Between the wing nut and the outer blade of a pair of hedge shears, something must press the two blades together with about 400 N, give when a fibre gets between them, and follow as they wear. The parts share the axis of an M8 bolt, and the blade's outer face is the datum: it is flat and 29 mm wide, with an 8.2 mm square hole in the middle, and the nut bears from above with a 16 mm round face. Nut and blade move together and must not slip on each other, sap and rain reach the joint, and 20,000 a year are needed.

A dome of 0.6 mm spring steel does all three jobs in one piece. It rises 0.9 mm; flattened by 0.3 mm, it should press with about 400 N, which a test must confirm. The other 0.6 mm is left for fibres, but a washer screwed quite flat takes a set.

At 24.5 mm across, the rim spans the square hole and stays about 2 mm inside the blade's flanks. Thirty notches, 1.1 mm wide and 1.4 mm deep, leave teeth about 1.5 mm wide at the rim. They grip the blade at a wider radius than the nut's, so the washer does not turn on it. The teeth are more than twice as wide as the strip is thick, so they can be punched cleanly.

The top is nearly flat under the nut, and the 8.4 mm hole clears the thread. Blanking and dishing from hard strip suit the number, and black zinc flake protects the steel.

CAD program (FreeCAD, mm):

```python
"""Spring washer."""

import math

import FreeCAD as App
import Part
from FreeCAD import Vector

WASHER_D, DOME_TOP_D, DOME_FOOT_D = 24.5, 14, 20.5
TEETH, NOTCH_W, NOTCH_DEEP = 30, 1.1, 1.4
WASHER_HOLE, WASHER_T, WASHER_RISE, DOME_FOOT_Z, DOME_R = 8.4, 0.6, 0.9, 0.25, 4  # free
DOME = [(WASHER_HOLE / 2, WASHER_RISE), (DOME_TOP_D / 2, WASHER_RISE), (DOME_FOOT_D / 2, DOME_FOOT_Z),
        (WASHER_D / 2, 0)]  # the washer's underside


def line(a, b):
    return Part.LineSegment(a, b).toShape()


def rounded(points):
    """Edges of an open polyline, its inner corners rounded to DOME_R."""
    edges = []
    start = points[0]
    for before, corner, after in zip(points, points[1:], points[2:]):
        u = (before - corner).normalize()
        v = (after - corner).normalize()
        half = u.getAngle(v) / 2
        setback = DOME_R / math.tan(half)
        middle = corner + (u + v).normalize() * (DOME_R / math.sin(half) - DOME_R)
        edges.append(line(start, corner + u * setback))
        start = corner + v * setback
        edges.append(Part.Arc(corner + u * setback, middle, start).toShape())
    edges.append(line(start, points[-1]))
    return edges


under = [Vector(x, 0, z) for x, z in DOME]
over = [Vector(x, 0, z + WASHER_T) for x, z in DOME]
profile = Part.Face(Part.Wire(
    rounded(under) + [line(under[-1], over[-1])] + rounded(over[::-1]) + [line(over[0], under[0])]
))
washer = profile.revolve(Vector(0, 0, 0), Vector(0, 0, 1), 360)

# one notch, round at its inner end and open past the rim
r = NOTCH_W / 2
x_in = WASHER_D / 2 - NOTCH_DEEP
x_out = WASHER_D / 2 + NOTCH_DEEP
z = -WASHER_T
a, b = Vector(x_in + r, r, z), Vector(x_in + r, -r, z)
c, d = Vector(x_out, -r, z), Vector(x_out, r, z)
outline = Part.Wire([Part.Arc(a, Vector(x_in, 0, z), b).toShape(), line(b, c), line(c, d), line(d, a)])
notch = Part.Face(outline).extrude(Vector(0, 0, WASHER_RISE + 2 * WASHER_T))
notches = [notch.rotated(Vector(0, 0, 0), Vector(0, 0, 1), i * 360 / TEETH) for i in range(TEETH)]

result = washer.cut(notches)
Part.show(result)
```
